The tilting cradle of a forging manipulator has side plates 38.1 mm thick, cut by torch, in pairs whose middle planes are 246.9 mm apart. Pins of 124.75 mm run through both plates of a pair, and the rough holes need a true bore for them. A tilt cylinder can load one plate's bore with 1,000 kN. At two of the eight places the pin's head, 195 mm across and 16 mm thick, lies on the plate's face and is held by two M12 screws on a 161 mm circle. Forge dust and heat are normal. Twenty-four a year, all alike if possible.

A torch-cut hole is neither round nor in line with its partner, so I turn a ring, bore it first and weld it into the plate on a mandrel that lines up both plates. S355 welds to the plate without trouble.

The ring is as long as the plate is thick, 38.1 mm, and so stays flush. Less its chamfers, the 125 mm bore bears 1,000,000 / (125 × 36.1) = 222 MPa at the full cylinder force, which stays below the steel's yield point.

An outside of 200 mm backs the whole 195 mm head and leaves a wall of 37.5 mm. The M12 threads sit near the middle of that wall. They are blind, 22 mm deep, and every ring gets them, though only two places use them: one piece then fits anywhere.

The model, in OpenSCAD:

```openscad
// Cradle boss.

$fn = 240;

HEAVY = 38.1;
PITCH = 1.75;  // M12
MAIN_PIN = 125;
MAIN_BOSS = 200;

d = MAIN_BOSS;
bore = MAIN_PIN;
length = HEAVY;
edge = 1;
eps = 0.01;

// A turned ring; the corners are chamfered.
module lathe(d, bore, length, edge) {
    rotate_extrude()
        polygon([
            [d / 2 - edge, 0],
            [d / 2, edge],
            [d / 2, length - edge],
            [d / 2 - edge, length],
            [bore / 2 + edge, length],
            [bore / 2, length - edge],
            [bore / 2, edge],
            [bore / 2 + edge, 0]
        ]);
}

// A blind thread with its core hole, downward from the origin.
module tapped(d, depth) {
    core = round((d - PITCH + 0.01) * 10) / 10;
    core_depth = depth + 2 * PITCH;
    translate([0, 0, -depth])
        cylinder(d = d, h = depth + eps);
    translate([0, 0, -core_depth])
        cylinder(d = core, h = core_depth + eps);
}

// Where the screws through a pin's head stand.
module head_screws(pin, count = 2) {
    for (k = [0 : count - 1])
        rotate([0, 0, 360 * k / count])
            translate([(pin + 36) / 2, 0, 0])
                children();
}

difference() {
    lathe(d, bore, length, edge);
    translate([0, 0, length])
        head_screws(bore)
            tapped(12, 22);
}
```
